- Purpose: keeps a furniture lock's bolt from moving until the key lifts this piece aside.
- Datum: the key's axis, with y the way the bolt shoots; sizes in mm.
- It swings on a fixed pillar, 6 in diameter, at (16, -19).
- The bolt carries a round pin, 3 in diameter, at (6.5, 17) when drawn and (6.5, 25) when shot. The bolt must be held within 1 mm of either place, even when pushed.
- The key's bit sweeps a circle of 12 radius and must hold the piece clear while it drives the bolt.
- A spring's straight leg presses it toward -x, touching at x = 12 between y = 22 and 28.
- The gap between lock plate and bolt is 4.4.
- Dry indoor use; 80 a year.

Everything here is a flat outline, so I laser-cut it from 4 mm brass plate, which leaves 0.4 mm in the gap. A 6.3 mm hole runs on the pillar.

The long edge rests against the bolt's pin at x = 8. From it a tooth 4.2 mm wide stands out 2.4 mm between the pin's two places. The shot bolt can move back about 0.56 mm before it meets the tooth, and the drawn one forward less than 0.2 mm. The tooth's faces are square to the line from the pillar, so a push on the bolt cannot lift the lever.

The belly is an arc of 12 mm radius. Its centre is placed so that it coincides with the key's axis once the lever has swung 7°. The bit then slides round it without lifting further while it drives the bolt. At the tooth, 7° gives about 5 mm, twice what clears the pin.

The far edge is straight where the spring's leg bears.

The part in CadQuery (millimetres):

```python
"""Lever. Its tooth bars the bolt's stump at either end of the throw, until the bit lifts it by its belly."""

import math

import cadquery as cq

BOTH = (-1, 1)
LEVER_T = 4
LIFT = 7
BIT_R = 12
EAR = 7
LEVER_TIP = 28
TOOTH_Y, TOOTH_H, TOOTH_W = 20.8, 2.4, 4.2  # the lever's tooth holds the shot bolt within 0.6 of its full throw
PIN_D = 3
STUMP = (6.5, 17)
LEVER_HOLE = 6.3
WIRE_D = 0.7
COIL_R = 3.7
PIVOT, ARBOR = (16, -19), (16, 46)

inner, nose = STUMP[0] + PIN_D / 2, ARBOR[0] - COIL_R - WIRE_D / 2
lean = (PIVOT[0] - STUMP[0]) / (TOOTH_Y - PIVOT[1])  # the tooth's faces are square to the pivot, so the stump can't lift it
tooth = [(x, TOOTH_Y + lean * (x - STUMP[0]) - s * TOOTH_W / 2) for s in BOTH for x in (inner - TOOTH_H, inner)[::s]]
heel = [(PIVOT[0] + i * EAR, PIVOT[1] + k * EAR) for i, k in ((-1, -1), (1, -1), (1, 1))]
cos, sin = math.cos(math.radians(LIFT)), math.sin(math.radians(LIFT))
belly = (
    PIVOT[0] - (PIVOT[0] * cos - PIVOT[1] * sin),
    PIVOT[1] - (PIVOT[0] * sin + PIVOT[1] * cos),
)

result = (
    cq.Workplane("XY")
    .polyline([(inner, LEVER_TIP), *tooth, (inner, 0), (PIVOT[0] - EAR, 0), *heel, (nose, TOOTH_Y), (nose, LEVER_TIP)])
    .close()
    .extrude(LEVER_T)
    .pushPoints([belly])
    .circle(BIT_R)
    .cutBlind(LEVER_T)
    .pushPoints([PIVOT])
    .circle(LEVER_HOLE / 2)
    .cutBlind(LEVER_T)
)
```
